Body of an operator's screen housing that hangs from a swinging arm; 20 a year.

- Datum: middle of the housing's top; heights are measured down from it.
- A top and a bottom cap, 410 x 130 mm outside and 20 high, close a housing 445 mm high. Their rims are 8 mm wide. The arm holds the top cap.
- Touch panel, 3.5 kg, middle at 215 on the front: body 354 x 229 and 50 deep, bezel 380 x 255, four M4 from inside at ±150, ±121.5 about its middle.
- A flat service door covers the rear, from x = -201 to 197, hinged at the right. Two M4 screws hold it at x = -191, heights 80 and 365.
- The housing is pushed and turned by hand, so low weight matters.

The housing hangs at the end of an arm, so I fold the shell from 2 mm aluminium 5052, which bends without cracking and welds to the caps. One sheet makes the front, both sides and two narrow rear returns, in four bends. It is 405 mm high and lands on the caps' rims.

The front window is 356 x 231 mm. That gives the panel's body 1 mm of play each side, and the bezel hides the cut edge by 12 mm all round. The four 4.5 mm screw holes lie in the middle of that hidden border.

The rear returns are 22 mm wide. They stiffen the open side, and the door laps the left one by 18 mm. Two clinch nuts sit there, 8 mm from the edge, because 2 mm of aluminium is too thin to hold an M4 thread that is opened for service. The rest of the rear stays open, 366 mm wide, for hands and plugs.

The model, in build123d:

```python
"""Screen shell."""

from build123d import *

UP = (0, 0, 1)
RIGHT = (1, 0, 0)
BACK = (0, 1, 0)
FRONT = (0, -1, 0)
SIDES = (-1, 1)
CUT = Mode.SUBTRACT


def grid(first, second):
    return [(a, b) for a in first for b in second]


def both(*sizes):
    return [side * size for size in sizes for side in SIDES]


def span(half, middle=0):
    return middle - half, middle + half


CLEAR = {3: 3.4, 4: 4.5, 5: 5.5, 6: 6.6, 8: 9}
CLINCH_HOLE = {4: 5.4, 5: 6.4}
SCREEN_W = 410
SCREEN_D = 130
SCREEN_H = 445
SCREEN_CAP = 20
SCREEN_T = 2
TOUCH_Z, TOUCH_SCREWS = -215, grid(both(150), both(121.5))
SCREEN_DOOR_SCREWS = [(-191, z) for z in (-80, -365)]


def seats(points, way):
    """Places at the points, with z along way."""
    return [Plane(Vector(p), z_dir=way).location for p in points]


def rounds(points, way, d, length, mode=Mode.ADD):
    with Locations(*seats(points, way)):
        Cylinder(d / 2, length, align=(Align.CENTER, Align.CENTER, Align.MIN), mode=mode)


def drill(points, way, d, depth):
    rounds(points, way, d, depth, CUT)


def outline(corners):
    """A sketch through corners (u, v) or (u, v, radius)."""
    with BuildSketch() as sketch:
        Polygon(*[c[:2] for c in corners], align=None)
        for u, v, *radius in corners:
            if any(radius):
                fillet(sketch.vertices().sort_by_distance((u, v, 0))[0], radius[0])
    return sketch.sketch


def rectangle(us, vs, radius=0):
    return [(us[0], vs[0], radius), (us[1], vs[0], radius), (us[1], vs[1], radius), (us[0], vs[1], radius)]


def prism(corners, axis, ends, mode=Mode.ADD):
    """Extrudes an outline in (y, z), (x, z) or (x, y) along the axis x, y or z."""
    plane, way = {"x": (Plane.YZ, RIGHT), "y": (Plane.XZ, BACK), "z": (Plane.XY, UP)}[axis]
    extrude(Pos(Vector(way) * min(ends)) * (plane * outline(corners)), max(ends) - min(ends), dir=way, mode=mode)


def folded(path, t):
    """The section of a sheet that lies left of the path. Bends are square, with an inside radius of one thickness."""
    ways = [(Vector(b) - Vector(a)).normalized() for a, b in zip(path, path[1:])]
    one, other = [], []
    for point, before, after in zip(path, [None, *ways], [*ways, None]):
        shift = sum((Vector(-w.Y, w.X) * t for w in (before, after) if w is not None), Vector())
        turn = 0 if before is None or after is None else round(before.cross(after).Z)
        one.append((*point, {0: 0, 1: 2 * t, -1: t}[turn]))
        other.append((point[0] + shift.X, point[1] + shift.Y, {0: 0, 1: t, -1: 2 * t}[turn]))
    return one + other[::-1]


def at_y(y, points):
    return [(x, y, z) for x, z in points]


SCREEN_ZS = (SCREEN_CAP - SCREEN_H, -SCREEN_CAP)

x, y = SCREEN_W / 2, SCREEN_D / 2
with BuildPart() as part:
    prism(folded([(22 - x, y), (-x, y), (-x, -y), (x, -y), (x, y), (x - 22, y)], SCREEN_T), "z", SCREEN_ZS)
    prism(rectangle(span(178), span(115.5, TOUCH_Z), 2), "y", (-y, SCREEN_T - y), CUT)
    drill([(u, -y, TOUCH_Z + v) for u, v in TOUCH_SCREWS], BACK, CLEAR[4], SCREEN_T)
    drill(at_y(y, SCREEN_DOOR_SCREWS), FRONT, CLINCH_HOLE[4], SCREEN_T)

result = part.part
```
